Near each end of a 30 mm steel shaft, a compressed spring snaps an earthing switch over its dead centre, and this part passes the spring's force to the shaft. The spring's rod ends in an eye, 12 mm thick, on a pin with an M12 stud, 55 mm from the shaft's axis; the eye's middle plane lies 6.5 mm outside this part's outer face, where a 38 mm spacer tube round the shaft also rests. From 24 mm beyond the pin, the rod widens to a 42 mm collar that must swing free through the 90° stroke. The spring pushes with 1,150 N at the ends of the stroke and 1,600 N at dead centre; indoors, 1,200 pieces a year.

This is a short arm in one plane, so I cut it from 10 mm S235 plate, which welds readily to the shaft.

The 30.2 mm bore slides over the shaft for welding. The hub is 50 mm across and gives the 38 mm spacer a full seat.

Toward the pin the arm tapers to a radius of 16 mm. That leaves 10 mm of steel round the M12 thread and still keeps 8 mm clear of the rod's collar; a tip as wide as the hub would strike it.

The eye sits beside the plate, so the spring also bends it sideways. At dead centre the lever to the plate's middle is 6.5 + 5 = 11.5 mm, and across the threaded hole the bending stress is 1,600 × 11.5 / (20 × 10² / 6) = 55 MPa, well within S235.

The part in FreeCAD (millimetres):

```python
"""Toggle crank."""

import FreeCAD as App
import Part
from FreeCAD import Vector
from math import asin, cos, degrees, radians, sin

BAR_T = 10
SWITCH_SHAFT_D = 30
TOGGLE_R = 55


def polar(radius, angle, centre=(0, 0)):
    return Vector(centre[0] + radius * cos(radians(angle)), centre[1] + radius * sin(radians(angle)), 0)


def lever(hub, tip, length):
    """A tapered arm from a hub of that radius at the origin to a round tip."""
    end, flank = (length, 0), 90 - degrees(asin((hub - tip) / length))
    heel_start, heel_end = polar(hub, flank), polar(hub, -flank)
    nose_start, nose_end = polar(tip, -flank, end), polar(tip, flank, end)
    heel = Part.Arc(heel_start, polar(hub, 180), heel_end)
    nose = Part.Arc(nose_start, polar(tip, 0, end), nose_end)
    return Part.Face(Part.Wire([
        heel.toShape(),
        Part.LineSegment(heel_end, nose_start).toShape(),
        nose.toShape(),
        Part.LineSegment(nose_end, heel_start).toShape(),
    ]))


crank = lever(25, 16, TOGGLE_R).extrude(Vector(0, 0, BAR_T))
crank = crank.cut(Part.makeCylinder((SWITCH_SHAFT_D + 0.2) / 2, BAR_T))
crank = crank.cut(Part.makeCylinder(12 / 2, BAR_T, Vector(TOGGLE_R, 0, 0)))

result = crank
Part.show(result)
```
